We need the lower body of a self-driving toy car of up to 450 g; 200,000 a year. Datum: x forward from the rear axle, y to the left from the middle, z up from the floor.

- Upper shell: meets it at z 37, 58.6 wide from x −24 to 71, then 44.6 to x 102.5. Screw bosses at (x, ±y) −15, 25.3; 66.5, 25; 98.2, 17.9.
- Rear axle: 2.5 diameter at z 22, turning. The wheels' bosses start at y ±35.2.
- Leg journals: 9.4 diameter at x 41.5, z 37, from the sides once the upper shell is on. Their shaft comes from above with the gearbox.
- Arm pivots: 6 diameter at x 85, z 32.5, from above.
- Drive swivel: axis at x 79, neck 6 diameter above a shoulder at z 19.55. Its wheels sweep a 35 circle up to z 20.
- Three AA cells behind the swivel, loaded from below.
- Gearbox: y 3 to 21.3, underside z 24.2, side keys 4 wide at x 17, load 0.45 N m.
- Circuit board: underside z 29.5, screws at (x, y) 11.5, −17.4; 56.3, −7.2.
- Travel motor's cap: underside z 30.8, screws at (x, y) 67, 8; 74, −13.
- Battery door: from below, screw at x −4.5, y 0.
- Also from above: a speaker, a power switch, four lamps, and the lever of a jaw that turns at x 110, z 44.

Children drop it.

Nearly everything in the toy hangs on this part, so the aim is one moulding that takes most of its neighbours from above or below. I choose ABS, injection moulded, for toughness, with 1.5 walls and 1° of draft.

The leg bearings are half-round notches in the rim at z 37, and the arms lie in slots open at the top. Shafts drop in, and neither needs a slide. Only the rear axle's two journals do; their 2.7 bore leaves 0.2 of play.

The cell bay and the round well for the swivel are boxes moulded up from the floor, which also stiffen the tray. The well is 36.3 wide at its mouth, to clear the 35 sweep. Through its roof a bush 6.6 long guides the swivel's neck.

Ribs on the bay's roof form a cradle on both sides of the gearbox. Two of them on each side leave a gap for a key, which stops the gearbox from sliding. Six deep wells let short screws reach the upper shell.

The model, in CadQuery:

```python
"""Chassis."""

import math
import cadquery as cq

WALL = 1.5
DRAFT, SHUT_OFF = 1.0, 3.5     # degrees: on walls, and where the mould's halves close on each other
PLAY = 0.2                     # on the diameter of a moulded plain bearing
BOND = 0.08                    # play in a cemented seat
PIN = 2.0
AXLE = 2.5
LEAD_IN = 0.3
SCREW_HEAD = 4.2
PILOT, CLEAR, BOSS = 1.8, 2.5, 4.4
LED, LED_FLANGE = 3.0, 3.8     # T-1 lamp
REAR_AXLE = (0, 22)
REAR_TYRE_Y = 30
HIP = (41.5, 37)
NECK = (110, 44)
SHOULDER = (85, 32.5)
SWIVEL_X = 79
ROD_THICK = 4.6
ROD_PLAY = 0.15
JAW_ROD_Y = -15.05
JAW_LEVER_Y, JAW_LEVER_ARM, JAW_LEVER_HUB = JAW_ROD_Y + ROD_THICK + ROD_PLAY, 3, (8.2, -17.7, -1)      # the hub: diameter, from, to
FINE = 0.5
PINION = 10
IDLER_WHEEL = 28
TRAVEL_WHEEL = 40
GEARBOX_Y = (3.0, 21.3)
GEARBOX_KEY = (17, 4, 28)                  # x, width and top of the keys that drop between the chassis's ribs
TRAVEL_MOTOR = (90.5, 6.3, 32.3)           # middle of its front face
CAP_Z, SWIVEL_NECK, IDLER_Z, IDLER_FOOT = TRAVEL_MOTOR[2] - WALL, 6, 23.2, 22
CAP_SCREWS = [(67, 8), (74, -13)]
SWIVEL_BUSH_Z = (19.6, 26.2)
FLOOR, SEAM = 7.5, 37
HALF = 29.3
FRONT_HALF = 22.3
REAR_X, WAIST_X, FRONT_X = -24, 71, 102.5
REAR_KNEE, REAR_FOOT = (-20.5, 20), -12
RING_D, WELL_D, RING_Z, WELL_TOP = 44, 36, 2.5, 21
CELL_PITCH = 15
CELL_X = 12.5
BAY, BAY_HALF, BAY_TOP = (4.8, 50.2), 27.5, 22.6
CONTACT_THICK = 0.15
CELL_STOP = (25.55, 24.4)                  # ribs that stop a cell's base and its shoulder before a tongue is overbent
CONTACT_TOP = BAY_TOP + WALL
TONGUE_WIDTH = 8
TAB_WIDTH = 6
DOOR, DOOR_SCREW, DOOR_HOOK_Y, DOOR_HOOK = (3, 54.6), (-4.5, 0), 16, 12
SHELL_SCREWS = [(-15, 25.3), (66.5, 25), (98.2, 17.9)]
SWITCH = (-4.5, 17)
SWITCH_CASE = (6.7, 12.7, 6.4)
SPEAKER, SPEAKER_D = (-8.8, -12, 29), 27
SOUND_SLOTS = [(-1, 6), (-4.5, 8), (-8, 10)]           # x, length
REAR_LENS_HALF, REAR_LENS_Z = 20, 27
REAR_LED, HEAD_LED, POD_LED = (-16, -1.5, 26), (119.3, 0, 43), (HIP[0] - 9, SEAM)      # all on the chassis
SHELF = (122.8, -8.5, 3.6)                 # inside the upper shell's nose, for the head lamp and the jaw lever's cradle
BOARD_Z = 29.5
BOARD_SCREWS, BOARD_RESTS = [(11.5, -17.4), (56.3, -7.2)], [(7.5, -3), (30, -13), (49, -23)]
HIP_BUSH = 9.6
ARM_Y, ARM_STOP_X = (25.6, 29.7), 75
ARM_JOURNAL = (6, 16.75)
TYRE_BOSS = 5.2


def place(way, u, v, h):
    """A point from its two coordinates across an axis and its height along it."""
    return cq.Vector(*{"x": (h, u, v), "y": (u, h, v), "z": (u, v, h)}[way])


def polar(centre, radius, angle):
    return centre[0] + radius * math.cos(math.radians(angle)), centre[1] + radius * math.sin(math.radians(angle))


def bearing(a, b):
    return math.degrees(math.atan2(b[1] - a[1], b[0] - a[0]))


def pairs(points):
    return [(x, side * y) for x, y in points for side in (1, -1)]


def pad(x0, x1, y0, y1, start, end, draft=DRAFT, r=0):
    """A rectangle extruded upright from start to end; it narrows toward the end by the draft."""
    width, length, height = abs(x1 - x0), abs(y1 - y0), abs(end - start)
    middle = ((x0 + x1) / 2, (y0 + y1) / 2, start)
    if r:
        return (
            cq.Workplane("XY", origin=middle)
            .sketch().rect(width, length).vertices().fillet(r).finalize()
            .extrude(end - start, taper=draft)
        )
    inset = height * math.tan(math.radians(draft))
    wedge = cq.Solid.makeWedge(width, height, length, inset, inset, width - inset, length - inset,
                               cq.Vector(-width / 2, 0, -length / 2))
    return cq.Workplane(obj=wedge).rotate((0, 0, 0), (1, 0, 0), math.copysign(90, end - start)).translate(middle)


def post(at, way, start, end, d, draft=0.6):
    """A round boss, pin or hole of diameter d at its start, which narrows toward its end."""
    base, along, length = place(way, *at, start), place(way, 0, 0, end - start), abs(end - start)
    if not draft:
        return cq.Workplane(obj=cq.Solid.makeCylinder(d / 2, length, base, along))
    return cq.Workplane(obj=cq.Solid.makeCone(d / 2, d / 2 - length * math.tan(math.radians(draft)), length, base, along))


def group(*shapes):
    """Several solids on one stack, to be joined or cut together."""
    return cq.Workplane().newObject([solid for shape in shapes for solid in shape.vals()])


def twin(*shapes):
    return group(*shapes, *(s.mirror("XZ") for s in shapes))


def boss(at, way, root, face, d=BOSS):
    """A screw boss from its root to its face."""
    return post(at, way, face, root, d, -0.6)


def web(at, root, face, width=BOSS):
    """Fills the slit between a boss and the side wall next to it."""
    return pad(at[0] - width / 2 + 0.5, at[0] + width / 2 - 0.5, at[1], at[1] + math.copysign(6, at[1]), face, root, -0.6)


def pilot(at, way, face, depth):
    """The cored hole for a tapping screw; the depth's sign is its way."""
    return post(at, way, face - math.copysign(0.01, depth), face + depth, PILOT, 0.55)


def mouthed(at, start, end, d):
    """A round upright hole with a lead-in at its start."""
    r = d / 2
    return (
        cq.Workplane("XZ", origin=(at[0], at[1], 0))
        .polyline([(0, start), (r + LEAD_IN, start), (r, start + LEAD_IN), (r, end), (0, end)])
        .close()
        .revolve(360, (0, 0, 0), (0, 1, 0))
    )


def saddle(at, d, top, start, end):
    """A slot along y whose round end is a bearing of diameter d; it flares toward its mouth at the height top."""
    slope = math.tan(math.radians(45 - SHUT_OFF / 2))
    mouth = d / 2 * slope + (top - at[1] + d / 2) * math.tan(math.radians(SHUT_OFF))
    r = d / 2 - 0.01
    right, left = (at[0] + 0.01 * slope, at[1] - 0.01), (at[0] - 0.01 * slope, at[1] - 0.01)
    return (
        cq.Workplane("XZ", origin=(0, start, 0))
        .moveTo(at[0] + mouth, top)
        .lineTo(*polar(right, r, -SHUT_OFF))
        .threePointArc(polar(right, r, -45 - SHUT_OFF / 2), polar(right, r, -90))
        .lineTo(*polar(left, r, -90))
        .threePointArc(polar(left, r, -135 + SHUT_OFF / 2), polar(left, r, -180 + SHUT_OFF))
        .lineTo(at[0] - mouth, top)
        .close()
        .extrude(start - end)
    )


def lamp_holder(at, root, top, slit=180, depth=5.6):
    """A slit tube in which a lamp is glued by its flange, and the room in it; the wires leave through the slit."""
    slot = (
        cq.Workplane("XY", origin=(*polar(at, 1.4, slit), top + 1))
        .slot2D(2.8 + 2.2, 2.2, slit)
        .extrude(-6.6, taper=0.6)
    )
    room = group(post(at, "z", top - 1, top + 1, LED_FLANGE + BOND, 0), post(at, "z", top, top - depth, LED + 0.4), slot)
    return post(at, "z", top, root, LED_FLANGE + 2.2, -0.6), room


def flank(half, z):
    """Half the chassis's width at a height: it narrows downward by the draft."""
    return half - (SEAM - z) * math.tan(math.radians(DRAFT))


def chassis_skin(depth):
    """At the skin its edges are rounded; with depth it is what lies that far under the skin."""
    rear = [(REAR_X - 1, 42), REAR_KNEE, (REAR_FOOT, FLOOR), (flank(WAIST_X, FLOOR), FLOOR), (flank(WAIST_X, 42), 42)]
    front = [(60, 42), (60, FLOOR), (flank(FRONT_X, FLOOR), FLOOR), (flank(FRONT_X, 42), 42)]
    parts = []
    for side, half in ((rear, HALF), (front, FRONT_HALF)):
        low, high = flank(half, 0), flank(half, 50)
        profile = cq.Workplane("XZ").polyline(side).close()
        section = cq.Workplane("YZ", origin=(-40, 0, 0)).polyline([(-low, 0), (low, 0), (high, 50), (-high, 50)]).close()
        if depth:
            profile, section = profile.offset2D(-depth), section.offset2D(-depth)
        part = profile.extrude(40, both=True).intersect(section.extrude(160))
        parts.append(part if depth else part.edges().fillet(1.2))
    return parts[0].union(parts[1], clean=not depth)


def cell_bay(depth):
    y = BAY_HALF + depth / 2
    return pad(BAY[0] - depth, BAY[1] + depth, -y, y, FLOOR + (0.5 if depth else -2), BAY_TOP + depth)


def well(depth):
    return post((SWIVEL_X, 0), "z", FLOOR + 0.5 if depth else 0, WELL_TOP + depth, WELL_D + 0.4 + 2 * depth, DRAFT)


def screw_well(at, depth):
    return post(at, "z", SEAM - WALL + depth, 0, SCREW_HEAD + 0.3 + 1.6 * depth, -0.6)


def contact_wall():
    """Distance of the bay's end walls from the middle, at its roof."""
    return BAY_HALF - (BAY_TOP - FLOOR + 2) * math.tan(math.radians(DRAFT))


def contact_slits():
    """Each slit's inner edge and the bay's wall hold a tab between them, so that its tongue presses as a spring."""
    y = contact_wall()
    edge = y - CONTACT_THICK - 0.05
    section = [(edge, BAY_TOP), (y + 0.3, BAY_TOP), (y + 0.3, CONTACT_TOP + 1), (edge - 1.8, CONTACT_TOP + 1), (edge, CONTACT_TOP - 0.8)]
    return twin(*[cq.Workplane("YZ", origin=(x - TAB_WIDTH / 2 - 0.1, 0, 0)).polyline(section).close().extrude(TAB_WIDTH + 0.2)
                  for x in (CELL_X + k * CELL_PITCH for k in range(3))])


def cell_stops():
    """A rib beside each tongue, on the side that its strip leaves free."""
    ribs = []
    for side, offsets in ((1, ((-1,), (1,), (-1, 1))), (-1, ((-1, 1), (-1,), (1,)))):
        for k, ways in enumerate(offsets):
            y = CELL_STOP[side == (-1) ** k]
            ramp = [(side * y, BAY_TOP + 1), (side * y, 12), (side * (BAY_HALF + 0.3), 8.5), (side * (BAY_HALF + 0.3), BAY_TOP + 1)]
            for x in (CELL_X + k * CELL_PITCH + way * (TONGUE_WIDTH / 2 + 1.15) for way in ways):
                ribs.append(pad(x - 0.85, x + 0.85, side * y, side * 30, BAY_TOP + 0.5, FLOOR, 0.55)
                            .intersect(cq.Workplane("YZ").polyline(ramp).close().extrude(60)))
    return group(*ribs)


def idler_pin():
    shaft, motor = (SWIVEL_X, 0), TRAVEL_MOTOR[:2]
    a, b, c = FINE * (PINION + TRAVEL_WHEEL) / 2, FINE * (PINION + IDLER_WHEEL) / 2, math.dist(shaft, motor)
    return polar(shaft, a, bearing(shaft, motor) - math.degrees(math.acos((a * a + c * c - b * b) / (2 * a * c))))


IDLER_PIN = idler_pin()


def seam_notches():
    """The hip bearings and the seats of the pods' lamps, half in the chassis and half in the upper shell."""
    return group(post(HIP, "y", -45, 45, HIP_BUSH, 0), post(POD_LED, "y", -45, 45, LED + BOND, 0))


def arm_slots():
    return twin(saddle(SHOULDER, ARM_JOURNAL[0] + 0.15, SEAM + 1, ARM_JOURNAL[1] - 1, ARM_Y[0] + 2 + ARM_Y[1] - ARM_Y[1]))


def shelf():
    """It reaches forward from the rim: the head lamp stands on it, and the jaw's lever lies in its cradle until the shaft is in."""
    tip, y0, y1 = SHELF
    y = JAW_LEVER_Y + JAW_LEVER_ARM + 0.2
    plate = pad(FRONT_X - 1, tip, y0, y1, SEAM, SEAM - WALL, r=1)
    gusset = pad(FRONT_X - 1, tip - 3, -3.2, -1.9, SEAM - 1, 28, 0.55).intersect(
        cq.Workplane("XZ").polyline([(100, SEAM), (100, 29), (tip, SEAM)]).close().extrude(9, both=True))
    cradle = pad(NECK[0] - 5.4, NECK[0] + 5.4, y, y + 1.3, SEAM - 0.5, NECK[1] - 1, 0.55)
    cradle = cradle.cut(post(NECK, "y", -20, 20, JAW_LEVER_HUB[0] + 0.3, 0))
    holder, room = lamp_holder(HEAD_LED[:2], SEAM - 0.5, HEAD_LED[2] + 1, 90)
    return plate.union(group(gusset, cradle, holder), clean=False).cut(room, clean=False)


def over_chassis():
    window = pad(-40, -19.8, -REAR_LENS_HALF, REAR_LENS_HALF, REAR_LENS_Z, SEAM + 1, -SHUT_OFF)
    return group(pad(-40, 120, -45, 45, SEAM, 50, 0), window, seam_notches())


def make_chassis():
    inside = chassis_skin(0.5)
    chassis = chassis_skin(0).cut(chassis_skin(WALL), clean=False)
    chassis = chassis.union(group(
        cell_bay(WALL), well(WALL), post((SWIVEL_X, 0), "z", FLOOR + 0.5, RING_Z, RING_D - 0.6, 12)), clean=False)
    chassis = chassis.union(group(
        *[screw_well(at, WALL).union(web(at, 0, SEAM, 6.4)).intersect(inside) for at in pairs(SHELL_SCREWS)]), clean=False)

    # bearing of the swivel, seat of the idler, and posts for motor cap, board and door
    chassis = chassis.union(group(
        post((SWIVEL_X, 0), "z", WELL_TOP + 1, SWIVEL_BUSH_Z[1], SWIVEL_NECK + 2.8),
        post(IDLER_PIN, "z", WELL_TOP + 1, IDLER_Z - 0.2, 4.4)), clean=False)
    chassis = chassis.union(
        twin(pad(SWIVEL_X - 5, SWIVEL_X + 5, WELL_D / 2, FRONT_HALF - 1, FLOOR + 1, WELL_TOP + WALL)), clean=False)
    chassis = chassis.union(group(
        *[boss(at, "z", WELL_TOP + 1, CAP_Z) for at in CAP_SCREWS],
        *[boss(at, "z", BAY_TOP + 1 if at[0] < BAY[1] else FLOOR + 1, BOARD_Z) for at in BOARD_SCREWS]), clean=False)
    chassis = chassis.union(group(
        boss(DOOR_SCREW, "z", FLOOR + 1, FLOOR + 7),
        *[post(at, "z", BAY_TOP + 1, BOARD_Z, 2.2) for at in BOARD_RESTS]), clean=False)

    # cradle of the gearbox, whose keys drop between the first two ribs
    x, key, top = GEARBOX_KEY
    chassis = chassis.union(group(
        *[pad(start, start + 6, y, y + 1.3, BAY_TOP + 1, top)
          for start in (x - key / 2 - 6.05, x + key / 2 + 0.05, 44)
          for y in (GEARBOX_Y[0] - 1.35, GEARBOX_Y[1] + 0.05)]), clean=False)

    # baffle and guides of the speaker, fence of the switch, and the tail lamp's holder
    x, y, z = SPEAKER
    baffle = (
        pad(x - 2.5, x - 0.9, -HALF + 1, GEARBOX_Y[0] - 0.3, FLOOR + 1, z - 3.5, 0.55)
        .union(pad(x - 4, x - 1.5, -HALF + 1, -23.4, FLOOR + 1, z - 4, 0.55))
        .intersect(inside)
        .cut(post((y, z), "x", x - 2.5, x + 1, SPEAKER_D + BOND, 0))
    )
    chassis = chassis.union(baffle, clean=False)
    chassis = chassis.union(group(
        *[pad(x - 0.02, x + 1.28, y + dy - 1.2, y + dy + 1.2, FLOOR + 1, 22.5, 0.55) for dy in (-8.6, 7.5)],
        *[pad(x - 1.5, x + 0.5, y + dy - 1.1, y + dy + 1.1, FLOOR + 1, 16.6, 0.55) for dy in (-8.6, 7.5)],
        pad(x - 3.78, x - 2.4, y - 1.5, y + 1.5, FLOOR + 1, 21.5, 0.55).intersect(inside)), clean=False)
    (x, y), (wide_x, long_y, _) = SWITCH, SWITCH_CASE
    chassis = chassis.union(
        pad(x - wide_x / 2 - 1.3, x + wide_x / 2 + 1.3, y - long_y / 2 - 1.3, y + long_y / 2 + 1.3, FLOOR + 1, FLOOR + 4.5),
        clean=False)
    holder, room = lamp_holder(REAR_LED[:2], FLOOR, REAR_LED[2] + 1, -90, 9)
    chassis = chassis.union(holder.intersect(inside), clean=False)

    # journals of the rear axle, and the ribs that stop the arms
    chassis = chassis.union(twin(
        post(REAR_AXLE, "y", HALF - 1, REAR_TYRE_Y + TYRE_BOSS - 0.3, 5.8),
        pad(WAIST_X - 1, ARM_STOP_X + 0.3, 25.4, 27.4, SEAM, 18)), clean=False)

    # each arm lies in a trough outside the wall and in a rib inside it
    trough = saddle(SHOULDER, ARM_JOURNAL[0] + 2.9, SEAM, FRONT_HALF - 1, ARM_Y[0])
    chassis = chassis.union(twin(
        trough.intersect(pad(70, 100, 15, ARM_Y[0] - 0.08, SEAM + 1, 25, 0.55)),
        pad(SHOULDER[0] - 4.8, SHOULDER[0] + 4.8, ARM_JOURNAL[1], ARM_JOURNAL[1] + 1.3, SEAM, FLOOR + 1, -0.55)), clean=False)
    chassis = chassis.cut(group(over_chassis(), cell_bay(0), well(0), room, arm_slots()), clean=False)
    chassis = chassis.union(group(
        shelf(), cell_stops(), post((SWIVEL_X, 0), "z", WELL_TOP + 0.5, SWIVEL_BUSH_Z[0], SWIVEL_NECK + 2.8)), clean=False)
    chassis = chassis.union(group(
        *[pad(x - 0.75, x + 0.75, -20, 20, BAY_TOP + 0.5, BAY_TOP - 3.4)
          for x in (CELL_X + (k + 0.5) * CELL_PITCH for k in range(2))]), clean=False)
    chassis = chassis.cut(group(
        *[screw_well(at, 0) for at in pairs(SHELL_SCREWS)],
        *[post(at, "z", 30, 40, CLEAR, 0) for at in pairs(SHELL_SCREWS)]), clean=False)
    chassis = chassis.cut(group(
        mouthed((SWIVEL_X, 0), SWIVEL_BUSH_Z[0], 30, SWIVEL_NECK + 0.15),
        post(IDLER_PIN, "z", IDLER_FOOT, 30, PIN + 0.04, 0)), clean=False)
    chassis = chassis.cut(group(
        *[pilot(at, "z", CAP_Z, -8) for at in CAP_SCREWS],
        *[pilot(at, "z", BOARD_Z, -6) for at in BOARD_SCREWS],
        pilot(DOOR_SCREW, "z", FLOOR, 5.8)), clean=False)
    chassis = chassis.cut(post(REAR_AXLE, "y", -40, 40, AXLE + PLAY, 0), clean=False)

    # openings in the floor, and the slits for the contacts' tabs
    chassis = chassis.cut(group(
        *[cq.Workplane("XY", origin=(x, -14, 5)).slot2D(length + 1.3, 1.3, 90).extrude(FLOOR + WALL + 0.01 - 5)
          for x, length in SOUND_SLOTS]), clean=False)
    (x, y), (wide_x, long_y, _) = SWITCH, SWITCH_CASE
    chassis = chassis.cut(group(
        pad(x - wide_x / 2 - 0.08, x + wide_x / 2 + 0.08, y - long_y / 2 - 0.08, y + long_y / 2 + 0.08, FLOOR + WALL, 15, 0),
        pad(x - 2.2, x + 2.2, y - 3.6, y + 3.6, 5, 10, 0),
        pad(x - 4, x + 4, y - 7.4, y + 7.4, FLOOR - 0.1, FLOOR + 0.4, 10, r=1.2)), clean=False)
    chassis = chassis.cut(
        twin(pad(BAY[1] + WALL + 0.2, DOOR[1] + 0.2, DOOR_HOOK_Y - DOOR_HOOK / 2 - 0.2,
                 DOOR_HOOK_Y + DOOR_HOOK / 2 + 0.2, 5, 10, 0)), clean=False)
    chassis = chassis.cut(contact_slits(), clean=False)

    # dimple under the travel motor's pinion
    return chassis.cut(post(TRAVEL_MOTOR[:2], "z", WELL_TOP + WALL + 0.1, WELL_TOP + 0.95, 7.2), clean=False)


result = make_chassis()
```
